In the rear axle of a patrol robot, each trailing arm meets the axle at right angles: a steel tube 30 mm wide and 40 mm high butts against the front face of a 60 mm square steel axle tube with 3 mm walls. Design the side plate that strengthens this joint, one on each flank of each arm, 240 a year. The datum is the axle tube's axis. Under full power on a kerb an arm may have to pass 300 N m about that axis; its own pivot lies 340 mm in front. Four M8 screws, parallel to the axle tube at ±38.2 mm both ways, sit further in and are tightened with a 6 mm hexagon key from outside, past the plate. Behind and above, stay within 60 mm of the axis, measured level and upright: the motor's barrel, 110 mm across, has its centre 120 mm behind the axis and 61 mm above it, and the damper's fork begins 67 mm above the axis. Stones and water hit it.

Left alone, the arm would push and pull on one 3 mm wall of the axle tube and dent it. The plate therefore wraps the tube: a square hole goes over it and is welded all round, so the load reaches all four walls. The hole is 61 mm, since cold-formed tube of this size can measure 60.6 mm, and a closer hole of 60.3 mm would then be 0.3 mm too small to go on. On the thinnest tube, 59.4 mm, 61 mm leaves 0.8 mm a side, which the weld still bridges.

A 3.04 mm S235 plate, laser-cut, is enough. The pair is 104 mm high just in front of the tube. Its weakest section there runs through the two front key holes, which leave a section modulus of about 7,200 mm³: 300,000 / 7,200 = 42 MPa.

From there it tapers forwards to a 20 mm tip, 140 mm from the axis. The tip lies wholly on the arm's 40 mm flank, so the stiffness fades out instead of ending in a step. Outer corners are rounded to 10 mm.

Four 11 mm holes let the key through to the screws; about 7 mm of steel remains between them and the square hole. The plate is symmetrical, so one shape serves all four places. It is tumbled, then powder-coated with the welded arm.

The model, in CadQuery:

```python
"""Arm gusset. One on each side of a trailing arm, welded along the arm and all round the axle tube: the arm's load goes into the tube's four walls."""

import math
import cadquery as cq

T3 = 3.04


def polar(radius, degrees):
    return radius * math.cos(math.radians(degrees)), radius * math.sin(math.radians(degrees))


def circle_of(radius, count, start=0):
    return [polar(radius, start + 360 * k / count) for k in range(count)]


AXLE_TUBE = 60
FLANGE_HALF = 52
AXLE_BOLTS = circle_of(54, 4, 45)
GUSSET_TIP, DRIVER_HOLE = (-140, 10), 11

x, z = GUSSET_TIP
outline = [
    (x, z),
    (x, -z),
    (-FLANGE_HALF, -FLANGE_HALF),
    (FLANGE_HALF, -FLANGE_HALF),
    (FLANGE_HALF, FLANGE_HALF),
    (-FLANGE_HALF, FLANGE_HALF),
]
gusset = cq.Workplane("XY").polyline(outline).close().extrude(T3).edges("|Z").fillet(10)

# the tube can measure 60.6
tube = cq.Workplane("XY").rect(AXLE_TUBE + 1, AXLE_TUBE + 1).extrude(T3).edges("|Z").fillet(4)
# for the key of the M8 screws
driver_holes = cq.Workplane("XY").pushPoints(AXLE_BOLTS).circle(DRIVER_HOLE / 2).extrude(T3)

result = gusset.cut(tube).cut(driver_holes)
```
